A 16 mm copper pipe with two valves, about 2 kg together, runs level under a sheet steel deck in an indoor machine and needs support at one point. The pipe's axis lies 210 mm below the deck's underside; a bought clip, 20 mm high round the pipe, holds it 10 mm in front of the support's upright face and is fixed by a single tapping screw, ST4.8, 188 mm below the deck. Two more such screws come down through the deck, 20 mm apart and 18 mm behind that face. The pipe warms up and moves slightly in service, and 60 supports are needed a year.

The load is only about 20 N, so a simple angle will do. I fold it from 2 mm galvanised sheet, 40 mm wide, with a 30 mm foot under the deck and a leg 222 mm long. The leg ends 12 mm below the pipe's axis, so the whole height of the clip has metal behind it.

All three holes are 3.8 mm pilots. The screws cut their own thread in the 2 mm sheet, and no nuts have to be held under the deck.

The leg is stiff downward, where the weight acts, but yields across its thin side: 5 N at the clip moves it about 2 mm. That lets the pipe shift sideways as it warms. One laser cut and one bend make the part, and the zinc saves a coating step.

CAD program (OpenSCAD, mm):

```openscad
// Bypass hanger. Carries the bypass valves from the deck.

$fn = 96;

FRAME = 2;
BEND = 3;
DECK_Z = 782;
PILOT = 3.8;
CLIP_REACH = 22;
BYPASS_Z = 570;
SIDES = [-1, 1];

// ST4.8 tapping screws, by what they hold
HANGER_SCREWS = [for (s = SIDES) [s * 10, 18]];
BYPASS_CLIP_SCREW = [0, 0, BYPASS_Z + CLIP_REACH - (DECK_Z - FRAME)];

drop = BYPASS_Z - DECK_Z - 10;
width = 40;
flange = 30;
eps = 0.01;

function arc(c, r, from, to, n = $fn / 4) =
    [for (i = [0 : n]) let (a = from + (to - from) * i / n) c + r * [cos(a), sin(a)]];

module profile() {
    bend_centre = [FRAME + BEND, -FRAME - BEND];
    polygon(concat(
        [[0, drop]],
        arc(bend_centre, BEND + FRAME, 180, 90),
        [[flange, 0], [flange, -FRAME]],
        arc(bend_centre, BEND, 90, 180),
        [[FRAME, drop]]
    ));
}

module pilot_hole() {
    translate([0, 0, -eps])
        cylinder(d = PILOT, h = FRAME + 2 * eps);
}

module hanger() {
    difference() {
        rotate([90, 0, 90])
            linear_extrude(width, center = true)
                profile();

        for (p = HANGER_SCREWS)
            translate([p[0], p[1], -FRAME])
                pilot_hole();

        translate(BYPASS_CLIP_SCREW)
            rotate([-90, 0, 0])
                pilot_hole();
    }
}

hanger();
```
